- Disposable tip for a 100 to 1000 µL air-displacement pipette. It alone touches the sample, and the user must see the liquid in it.
- Length fixed at 76 mm. Heights below are measured down from its upper rim.
- It wedges airtight on the pipette's cone: 6.8 mm across the end, widening 0.07 mm per mm for 13 mm. The cone's end sits 9 mm below the rim.
- The plunger's full stroke can draw 1234 µL; none may reach the cone.
- An ejector ring, 7.86 mm inside and 9.5 mm outside, pushes on the rim.
- Tips hang in a rack with 7.9 mm holes, the plate's top 12 mm below the rim.
- Pushed on and ejected with up to 25 N.
- Must bear 121 °C steam.
- One ships with each of 30,000 pipettes a year; far more are sold as consumables.

A thrown-away part that must seal, show its contents and bear steam suits clear medical PP, injection moulded on a polished core.

**Seat.** The bore has the cone's own taper for 13 mm, starting at 7.4 mm. The cone measures 6.8 + 9 x 0.07 = 7.43 mm at the rim, so the tip stretches by 0.03 mm, or 0.4%, and grips all round.

**Collar.** The top 12 mm is thickened to 8.6 mm across at the rim. That leaves the ejector a ring 0.37 mm wide: 25 N on 9.6 mm² is 2.6 MPa. The collar's lower edge, 8.4 mm across, rests on the rack, while the 7.7 mm body below drops through the hole.

**Body.** Below the seat the bore narrows slowly at first, and fastest over the last 11 mm, to a 0.8 mm orifice. Up to the cone's end it holds about 1290 µL, some 55 more than the full stroke draws. The wall thins from about 0.6 mm below the collar to 0.3 mm at the orifice.

The part in OpenSCAD (millimetres):

```openscad
// Disposable tip. Heights here run up from the orifice, at 0, to the upper rim, at tip_h.

$fn = 96;

tip_h = 76;
tip_bore = 7.4;
cone_taper = 0.07;
cone_h = 13;

// Half section through [radius, height] points
rotate_extrude()
    polygon([
        [0.4, 0], [0.7, 0], [2.1, 11], [3.63, 52], [3.76, 53], [3.87, tip_h - 12], [4.2, tip_h - 12], [4.3, tip_h],
        [tip_bore / 2, tip_h], [(tip_bore - cone_h * cone_taper) / 2, tip_h - cone_h], [3.13, 52], [1.65, 11]
    ]);
```
